The front plate of a 1U console drawer is fixed to the end of its lid and carries the handle and the two captive thumbscrews that hold the drawer in the rack. Datum with the lid shut: x from the middle, z from the drawer's underside, mm.

Rack front: 482.6 wide, at most 43.65 high. The thumbscrews' ferrules have 7.07 mm shanks, pressed in at x ±232.55, z 21.25. The upper rack screws sit behind the plate at x ±232.55, z 37.1, with 9.5 mm heads, and should stay reachable.

The lid's end plate lies behind, x ±191, z 17.2 to 41.3, with M3 threads at x ±150, z 30. The handle's M4 screws come through from behind at x ±50.8, z 30. Someone will pull the handle with 100 N while the thumbscrews are still tight. Visible face, indoor use, 3,000 a year.

Pulling on a locked drawer sizes this plate. Each ear then takes 50 N, 41.5 mm beyond the edge of the lid's end plate: 2,075 N mm. In 2.28 mm steel, 42.5 mm high, that is 56 MPa. In 1.21 mm sheet it would be 200 MPa, near the yield of mild steel.

So it is flat 2.28 mm DC01, laser cut and powder coated. At 482.6 x 42.5 mm it covers the whole front, lid and tray together.

The ferrules' seats are reamed to 7 mm for the press fit and stay bare of paint. Above each, a notch 12 mm wide and 11 mm deep uncovers the upper rack screw's head and leaves 6.7 mm of metal over the seat.

Two countersunk M3 screws hold the strip to the lid. The handle's screws pass through 4.5 mm holes and clamp it as well. The corners are rounded 1.5 mm. Left square, the cut edges could cut a hand and would hold the powder poorly. So they are brushed 0.2 to 0.5 mm at the bench, all round, notches included, before the coat; the program draws them square.

The part in CadQuery (millimetres):

```python
"""Front strip, in the axes of the lid: x from the middle, y from the hinge axis to the outer face.

With the lid shut, z runs down from the hinge axis, so the part stands upside down here: the brief's z is 30 - z.
"""

import cadquery as cq

SIDES = (-1, 1)
PLATE = 2.28
sink_d = 5.4
sink_hole = 3.6
height = 42.5
rack_width = 482.6
rack_holes = 465.1
hinge_z = 30
lid_top = 319
back = hinge_z - height
strip_t = PLATE
strip_y, strip_z = lid_top + strip_t, hinge_z - height / 2
handle_span = 101.6
ferrule_shank = 7

# Places of screws on the outer face, as (z, x)
strip_screws = [(0, s * 150) for s in SIDES]
handle_screws = [(0, s * handle_span / 2) for s in SIDES]
thumb_seats = [(strip_z, s * rack_holes / 2) for s in SIDES]

# over the upper rack screw
notches = (
    cq.Workplane("XZ", origin=(0, strip_y, 0))
    .pushPoints([(s * rack_holes / 2, back) for s in SIDES])
    .rect(12, 22)
    .extrude(strip_t)
    .edges("|Y")
    .fillet(2)
)

# Cut edges are brushed 0.2 to 0.5 all round before the coat; they are drawn square
strip = (
    cq.Workplane("XZ", origin=(0, strip_y, 0))
    .center(0, strip_z)
    .rect(rack_width, height)
    .extrude(strip_t)
    .edges("|Y")
    .fillet(1.5)
    .cut(notches)
    .copyWorkplane(cq.Workplane("ZX", origin=(0, strip_y, 0)))
    .pushPoints(thumb_seats)
    .hole(ferrule_shank)
    .pushPoints(handle_screws)
    .hole(4.5)
    .pushPoints(strip_screws)
    .cskHole(sink_hole, sink_d, 90)
)

result = strip
```
